Inside a strain wave gear, this part forces a thin ball bearing oval. Its outer race must stand out 0.5 mm on the long axis and fall in 0.5 mm on the short one. Datum: the motor-side face, z = 0, long axis at 0 degrees.

The bearing comes round: bore 45.212 mm, width 9.015 mm, corners 0.5 mm, with 0.008 mm of play left across a ball once it is pressed on 0.015 mm tight. Its middle lies at z = -5. A 0.5 mm disc behind it needs backing out to 48 mm at least.

A coupling slider, 36 mm across, has its face at z = -8.08, with two lugs along 135 degrees, 7.98 mm wide, 2.5 mm high, out to 18 mm radius. A 26 mm hub passes through, up to 0.3 mm off centre; its flange starts at z = -12.16. A 34 mm washer lies on the face.

Fitters must find the oval's axes and pull the part out. Torque 2.6 N m; 10,000 a year.

The seat starts as a 45.227 mm circle and becomes an oval of the same length, so the race is bent but not stretched further. It rises 0.508 mm, because the bearing's play takes up 0.008 mm. That makes it about 46.24 by 44.21 mm. A 0.5 mm lead lets the round bearing on.

It is turned from tempered 42CrMo4 bar. Slots, holes and oval are milled, and the oval is ground, since any error in it reaches the teeth. A grinding wheel cannot leave a sharp corner at the shoulder, and the disc that lies there clears the seat by only 0.1 mm. So the last 0.8 mm of the seat has an undercut 0.2 mm deep, milled all round with a thin slot cutter before grinding. It lies under the disc and the race's corner, so the race loses no support, but the wall over the recess comes down to 0.9 mm there on the short axis.

The seat is 10 mm long, with a 49 mm shoulder 1 mm thick behind it. A 42 mm recess, 3 mm deep, takes in most of the slider and saves length. It leaves 1.1 mm of wall on the short axis, 0.9 mm at the undercut, but about 2.1 mm under the long axis, where the load is. An 8 mm slot, 3 mm deep, takes the lugs. The 26.6 mm bore gives the float.

Four 2.5 mm holes mark the axes, and two M3 threads between them take a puller.

CAD program (FreeCAD, mm):

```python
"""Cam. Marked face on z = 0, long axis along x."""

import math
import FreeCAD as App
import Part
from FreeCAD import Vector

CUP_WAVE = 0.5  # the bearing's outer race must stand out this far on the long axis, and fall in as far on the short one
BEARING_BORE = 45.212
BEARING_D = 61.341
BALL_D = 5.5
BALL_PCD = (BEARING_BORE + BEARING_D) / 2
BEARING_CLEARANCE = 0.03  # across the diameter as it is bought, group C3
CAM_PRESS = 0.015  # the middle of a k5 seat in the bearing's bore
TRACK_GROWTH = CAM_PRESS * BEARING_BORE / (BALL_PCD - BALL_D)
INNER_TRACK_D = BALL_PCD - BALL_D - BEARING_CLEARANCE / 2 + TRACK_GROWTH
OUTER_TRACK_D = BALL_PCD + BALL_D + BEARING_CLEARANCE / 2
BEARING_PLAY = (OUTER_TRACK_D - INNER_TRACK_D) / 2 - BALL_D  # what is left across one ball once it is pressed on
WAVE = CUP_WAVE + BEARING_PLAY  # the cam's own rise, which also takes up the bearing's play
SEAT_D = BEARING_BORE + CAM_PRESS
CAM_LEAD = 0.5  # with the race's chamfer it lets the round bearing on to the oval
CAM_WIDTH, CAM_SEAT, SHOULDER_D = 11, 10, 49
UNDERCUT_WIDTH, UNDERCUT_DEPTH = 0.8, 0.2  # at the seat's foot, where the grinding wheel runs out; it ends within the race's corner
RECESS_D, RECESS_DEPTH = 42, 3  # takes the slider
CAM_PCD, CAM_HOLES, CAM_HOLE_D = 38, 4, 2.5
PULLER_D = 3
PULLER_ANGLE = 45
FLOAT = 0.3  # each way
SLOT_WIDTH = 8
SLOT_CORNER = 2.5
CAM_SLOT_ANGLE, CAM_SLOT_END, CAM_SLOT_DEPTH = 135, 20.5, 3
HUB_D = 26
FLOAT_BORE = HUB_D + 2 * FLOAT
EDGE, HOLE_EDGE, TOOL_NOSE = 0.3, 0.2, 0.4  # chamfers, and the radius in turned corners
RECESS_FLOOR = RECESS_DEPTH - CAM_WIDTH
Z_AXIS = Vector(0, 0, 1)


def polar(radius, angle):
    return radius * math.cos(math.radians(angle)), radius * math.sin(math.radians(angle))


def oval_point(d, normal):
    """The wave's shape for a circle of diameter d, which keeps its length: the point whose normal stands at an angle to the long axis, x."""
    out, back = polar(WAVE, 2 * normal)
    return App.Rotation(Z_AXIS, normal).multVec(Vector(d / 2 + out, -2 * back, 0))


def oval_line(d):
    curve = Part.BSplineCurve()
    curve.interpolate(Points=[oval_point(d, normal) for normal in range(0, 360, 5)], PeriodicFlag=True)
    return Part.Wire([curve.toShape()])


def oval(d):
    return Part.Face(oval_line(d))


def profile_line(*points):
    """A line through points given as radius and height."""
    return Part.makePolygon([Vector(x, 0, z) for x, z in points])


def turned(wire):
    return Part.Face(wire).revolve(Vector(0, 0, 0), Z_AXIS, 360)


def chamfered_hole(d, top, bottom):
    """A through hole with its upper mouth chamfered, as a solid."""
    return turned(profile_line((0, bottom), (d / 2, bottom), (d / 2, top - HOLE_EDGE), (d / 2 + HOLE_EDGE, top), (0, top), (0, bottom)))


seat = oval(SEAT_D).extrude(Vector(0, 0, -CAM_SEAT))
seat = seat.makeChamfer(CAM_LEAD, [e for e in seat.Edges if e.CenterOfMass.z > -0.01])
foot = oval(SEAT_D - 2 * UNDERCUT_DEPTH).extrude(Vector(0, 0, -CAM_SEAT))
undercut = Part.makeCylinder(SHOULDER_D / 2, UNDERCUT_WIDTH, Vector(0, 0, -CAM_SEAT)).cut(foot)

shoulder = Part.makeCylinder(SHOULDER_D / 2, CAM_WIDTH - CAM_SEAT, Vector(0, 0, -CAM_WIDTH))
shoulder = shoulder.makeChamfer(EDGE, [e for e in shoulder.Edges if e.CenterOfMass.z < -CAM_WIDTH + 0.01])
cam = seat.cut(undercut).fuse(shoulder).removeSplitter()

nose_x, nose_z = RECESS_D / 2 - TOOL_NOSE, RECESS_FLOOR - TOOL_NOSE
out, up = polar(TOOL_NOSE, 45)
lower = profile_line((0, 0), (0, -CAM_WIDTH), (RECESS_D / 2 + EDGE, -CAM_WIDTH), (RECESS_D / 2, EDGE - CAM_WIDTH), (RECESS_D / 2, nose_z))
nose = Part.Arc(Vector(RECESS_D / 2, 0, nose_z), Vector(nose_x + out, 0, nose_z + up), Vector(nose_x, 0, RECESS_FLOOR)).toShape()
upper = profile_line((nose_x, RECESS_FLOOR), (FLOAT_BORE / 2 + EDGE, RECESS_FLOOR), (FLOAT_BORE / 2, RECESS_FLOOR + EDGE),
                     (FLOAT_BORE / 2, -EDGE), (FLOAT_BORE / 2 + EDGE, 0), (0, 0))
room = turned(Part.Wire(lower.Edges + [nose] + upper.Edges))
cam = cam.cut(room)

slot = Part.makeBox(2 * CAM_SLOT_END, SLOT_WIDTH, CAM_SLOT_DEPTH, Vector(-CAM_SLOT_END, -SLOT_WIDTH / 2, RECESS_FLOOR))
slot = slot.makeFillet(SLOT_CORNER, [e for e in slot.Edges if abs(e.tangentAt(e.FirstParameter).z) > 0.99])
cam = cam.cut(slot.rotated(Vector(0, 0, 0), Z_AXIS, CAM_SLOT_ANGLE))

for d, count, angle in ((CAM_HOLE_D, CAM_HOLES, 0), (PULLER_D, 2, PULLER_ANGLE)):
    hole = chamfered_hole(d, 0, RECESS_FLOOR)
    for i in range(count):
        x, y = polar(CAM_PCD / 2, angle + i * 360 / count)
        cam = cam.cut(hole.translated(Vector(x, y, 0)))

result = cam.removeSplitter()
Part.show(result)
```
